- Keeps a small position sensor seated against the deck of a plastic servo case.
- Datum: the middle of the sensor's back, in line with its shaft. The push should act there, so that the sensor does not tip.
- Sensor body: 11 x 10 mm; its height varies slightly from piece to piece.
- Two screw bosses, 3.7 mm across, stand 7 mm either side of the datum. Their ends are 0.2 mm further out than the sensor's back.
- Screws: 2 mm, thread-forming, with 3 mm heads.
- The case is 17.7 mm wide inside at this place.
- A few newtons are enough; the sensor weighs about 1 g. Vibration, -10 to 50 °C.
- 50,000 a year.

A stiff clamp would either leave a thick or thin sensor loose or crush it, so the retainer is a leaf spring. It is stamped from 0.3 mm stainless spring strip, 17.2 x 5 mm, with two 2.2 mm holes 14 mm apart.

A dimple in the middle stands 0.35 mm high. The gap to the sensor is 0.2 mm, so tightening the screws bends the leaf by 0.15 mm. That gives about 6 N if the ends are free to tilt and 46 N if the heads clamp them fully, with 11 mm clear between them. The true value lies between, and either is ample for 1 g. With clamped ends the stress is 46 x 11 / 8 / 0.075 = 840 MPa, which spring-hard strip takes without setting.

The dimple also keeps the push near the shaft's line. Its end is a flat 2.4 mm across, so if the leaf slopes, it bears on its edge, about 1.2 mm off the line. That is still well inside the 11 x 10 mm body, so the sensor does not tip. Holes, dimple and outline come from one die, so the dimple stays centred between the screws.

CAD program (FreeCAD, mm):

```python
"""Potentiometer retainer. Origin: the middle of the face under the screws' heads.."""

import FreeCAD as App
import Part
from FreeCAD import Vector

POT_SCREW_PITCH = 14
RETAINER_L, RETAINER_W, RETAINER_T, RETAINER_R, RETAINER_HOLE_D = 17.2, 5, 0.3, 1, 2.2
DIMPLE_D = 2.4
DIMPLE_H = 0.35

leaf = Part.makeBox(RETAINER_W, RETAINER_L, RETAINER_T, Vector(-RETAINER_W / 2, -RETAINER_L / 2, 0))
corners = [e for e in leaf.Edges if e.BoundBox.ZLength > RETAINER_T / 2]
leaf = leaf.makeFillet(RETAINER_R, corners)
for y in (-POT_SCREW_PITCH / 2, POT_SCREW_PITCH / 2):
    leaf = leaf.cut(Part.makeCylinder(RETAINER_HOLE_D / 2, RETAINER_T + 2, Vector(0, y, -1)))

dimple = Part.makeCone(DIMPLE_D / 2 + DIMPLE_H, DIMPLE_D / 2, DIMPLE_H)
leaf = leaf.fuse(dimple.translated(Vector(0, 0, RETAINER_T))).removeSplitter()
leaf = leaf.cut(dimple)

result = leaf
Part.show(result)
```
